We need the piece that hangs a bird swing from a cage roof. The owner fits it by hand, without tools.

Take the swing's top wire as datum. It is 2.4 mm thick, runs level and parallel to the roof bar, and curves down at both sides on a 40 mm radius. Your piece can be threaded on from the wire's free end, past bends of 20 mm radius or more, but must never come off sideways. Beads leave it about 6 mm of wire at the top. The swing turns 35 degrees each way about this wire.

Roof bars are 1.5 to 3 mm thick, with clear gaps down to 10 mm. Stay within 40 mm above the wire. The pull is 20.5 N, straight down, with no lasting bend. Expect splashed water and curious toes. Cost matters: 50,000 a year.

One bent wire can do both jobs: a closed eye below for the swing and an open bend above for the bar. I use 2.6 mm mild steel S235, bent in one plane, tumbled and brass plated.

The eye is 3.4 mm inside, so it slides along the 2.4 mm wire. It is shut to 0.9 mm, so the wire cannot leave.

The throat is 4.5 mm, which takes a 3 mm bar with room to spare. With a wire on each side the hook is 9.7 mm wide and passes a 10 mm gap. The straight tail means that the hook must rise about 8 mm before it comes off its bar.

A sloping neck puts the upper bend plumb over the eye, so the hook hangs upright. The shank's centre is then 3.55 mm off the line of pull: 20.5 × 3.55 = 73 N·mm, or 42 MPa in nominal bending against a yield of 235. Both ends are chamfered by 0.4 mm.

The part in FreeCAD (millimetres):

```python
"""Hook. Origin: the centre of the eye."""

import FreeCAD as App
import Part
from FreeCAD import Vector
from math import cos, radians, sin, tan

HOOK_D, HOOK_SHANK, HOOK_SLOPE = 2.6, 10, 55
HOOK_EYE_R, HOOK_EYE_BEND = 3, 282  # shut to under 1 mm, so that the arch can't leave and no toe gets in
HOOK_THROAT, HOOK_TAIL, HOOK_CHAMFER = 4.5, 6, 0.4  # goes over cage bars of up to 3 mm and through a gap of 10 mm
HOOK_R = (HOOK_THROAT + HOOK_D) / 2
HOOK_NECK = (HOOK_R + HOOK_EYE_R) / tan(radians(HOOK_SLOPE))  # puts the bend plumb over the eye
HOOK_TIP = HOOK_SLOPE - HOOK_EYE_BEND


def eye_point(angle):
    """A point on the centre line of the eye."""
    return Vector(0, HOOK_EYE_R * cos(radians(angle)), HOOK_EYE_R * sin(radians(angle)))


slope, tip = radians(HOOK_SLOPE), radians(HOOK_TIP)

eye_start, eye_end = eye_point(HOOK_TIP), eye_point(HOOK_SLOPE)
neck_end = eye_end + Vector(0, -sin(slope), cos(slope)) * HOOK_NECK
neck_mid = neck_end + Vector(0, cos(slope) - cos(slope / 2), sin(slope) - sin(slope / 2)) * HOOK_R
shank_start = neck_end + Vector(0, cos(slope) - 1, sin(slope)) * HOOK_R
shank_end = shank_start + Vector(0, 0, HOOK_SHANK)
tail_start = shank_end + Vector(0, 2 * HOOK_R, 0)
tail_end = tail_start - Vector(0, 0, HOOK_TAIL)

HOOK_LINE = Part.Wire([
    Part.Arc(eye_start, eye_point(HOOK_TIP + HOOK_EYE_BEND / 2), eye_end).toShape(),
    Part.LineSegment(eye_end, neck_end).toShape(),
    Part.Arc(neck_end, neck_mid, shank_start).toShape(),
    Part.LineSegment(shank_start, shank_end).toShape(),
    Part.Arc(shank_end, shank_end + Vector(0, HOOK_R, HOOK_R), tail_start).toShape(),
    Part.LineSegment(tail_start, tail_end).toShape(),
])

profile = Part.Wire([Part.makeCircle(HOOK_D / 2, eye_start, Vector(0, -sin(tip), cos(tip)))])
hook = HOOK_LINE.makePipeShell([profile], True, False, 1)
ends = [edge for face in hook.Faces if isinstance(face.Surface, Part.Plane) for edge in face.Edges]
hook = hook.makeChamfer(HOOK_CHAMFER, ends)

result = hook
Part.show(result)
```
